A seam welder's upper electrode wheel sits in a head that swings on a pin ahead of a brass arm, and this piece, 60 a year, holds the pin's 24 mm seat from the arm's flat side, 33 mm off the arm's middle. Behind the pin's axis, the arm begins at 129 mm and has M10 threads, 23 mm deep, at 156 and 314 mm, 16 mm above and below; a shunt carrying 6.7 kA passes 3 mm beside the piece, its shield fixed by M4 screws at 83.5 and 111.5 mm, 22 mm up, and the duct runs 49 mm below the axis, on a carriage whose open jaw passes under the piece, 35.3 mm below the axis. At the arm's middle the head loads the pin with 2500 N upward and 3030 N forward, and the wheel, 149 mm ahead, must hardly sway; a chain idler 43 mm beyond the middle can pull the pin back with 2820 N.

The pin is held at one end only, so every load on it also bends or twists this piece. That sets the thickness of 36 mm. While welding, the forward push turns the front end by 3030 x 51 x 129 / (200,000 x 257,000) = 0.0004 rad, which moves the wheel about 0.08 mm. At half the thickness it would be over 0.5 mm.

Strength is no worry: a stalled chain gives 2820 x 94 / 7300 = 36 N/mm² at the front screws.

I mill it from stainless 304. Ordinary steel so close to the shunt would be magnetised by the weld current and heat up.

It is 66 mm high, which leaves 16 mm to the duct but only 2.3 mm to the open jaw, and reaches 20 mm past the last screws. The four M10 heads are sunk 16 mm, so 20 mm remain under them and a 40 mm screw gets 20 mm of thread in the brass. Two blind M4 threads in the back take the shield.

The model, in build123d:

```python
"""Head cheek."""

import math
from build123d import *

X = Vector(1, 0, 0)
Y = Vector(0, 1, 0)
SIDES = (-1, 1)
CUT = Mode.SUBTRACT
PITCH = {3: 0.5, 4: 0.7, 5: 0.8, 6: 1, 8: 1.25, 10: 1.5, 12: 1.75}
CLEARANCE = {3: 3.4, 4: 4.5, 5: 5.5, 6: 6.6, 8: 9, 10: 11, 12: 13.5}
COUNTERBORE = {3: 6.5, 4: 8, 5: 10, 6: 11, 8: 15, 10: 17.5, 12: 20}
UPPER_FLAT = 33
UPPER_X = (-885, 235)
ARM_ROWS = (-16, 16)
CHEEK_BOLTS = [(x, v) for x in (-858, -700) for v in ARM_ROWS]
PIVOT_X = -1014
HOLDER_BACK = 34
CHEEK, CHEEK_SINK, PIVOT_SEAT, SHUNT_SHIELD_X = 36, 16, 24, 16  # the wheel moves 0.1 sideways at 2500 N
SHUNT_X = (HOLDER_BACK, UPPER_X[0] - PIVOT_X)


def facing(at, normal, x_dir=None):
    """A place whose z stands on a face."""
    normal = Vector(normal)
    return Plane(origin=at, x_dir=x_dir or (Y if abs(normal.X) > 0.9 else X), z_dir=normal).location


def boss(d, points, way, length, mode=Mode.ADD):
    with Locations(*[facing(p, way) for p in points]):
        Cylinder(d / 2, length, align=(Align.CENTER, Align.CENTER, Align.MIN), mode=mode)


def drill(d, points, way, depth):
    boss(d, points, way, depth, CUT)


def blind(d, points, way, depth, point=140):
    """Drilled holes that end in the drill's point."""
    drill(d, points, way, depth)
    with Locations(*[facing(Vector(p) + way * depth, way) for p in points]):
        Cone(d / 2, 0, d * round(0.5 / math.tan(math.radians(point / 2)), 3), align=(Align.CENTER, Align.CENTER, Align.MIN), mode=CUT)


def tap(m, points, way, depth, run_out=3):
    """Blind threads, with the core hole some pitches deeper."""
    drill(m, points, way, depth)
    blind(round(m - PITCH[m], 1), points, way, depth + run_out * PITCH[m])


def clear(m, points, way, depth, sink=0):
    """Clearance holes, counterbored by sink."""
    drill(CLEARANCE[m], points, way, depth)
    if sink:
        drill(COUNTERBORE[m], points, way, sink)


def prism(axis, span, outline, mode=Mode.ADD):
    """An outline extruded along an axis; its points are (y, z), (x, z) or (x, y), with a third number for a corner's radius."""
    low, high = sorted(span) if isinstance(span, tuple) else (-span, span)
    plane = {"x": Plane.YZ.offset(low), "y": Plane.XZ.offset(-high), "z": Plane.XY.offset(low)}[axis]
    with BuildSketch(plane, mode=Mode.PRIVATE) as sketch:
        Polygon(*[p[:2] for p in outline], align=None)
        for u, v, radius in (p for p in outline if len(p) == 3):
            fillet(sketch.vertices().sort_by_distance((u, v, 0))[0], radius)
    extrude(sketch.sketch, high - low, dir=plane.z_dir, mode=mode)


back, end = UPPER_FLAT + CHEEK, CHEEK_BOLTS[-1][0] - PIVOT_X + 20
with BuildPart() as p:
    prism("y", (UPPER_FLAT, back), [(-30, -UPPER_FLAT, 20), (end, -UPPER_FLAT, 4), (end, UPPER_FLAT, 4), (-30, UPPER_FLAT, 20)])
    drill(PIVOT_SEAT, [(0, back, 0)], -Y, CHEEK)
    clear(10, [(x - PIVOT_X, back, v) for x, v in CHEEK_BOLTS], -Y, CHEEK, CHEEK_SINK)
    tap(4, [(sum(SHUNT_X) / 2 + SHUNT_SHIELD_X + u * 14, back, 22) for u in SIDES], -Y, 9)

result = p.part
```
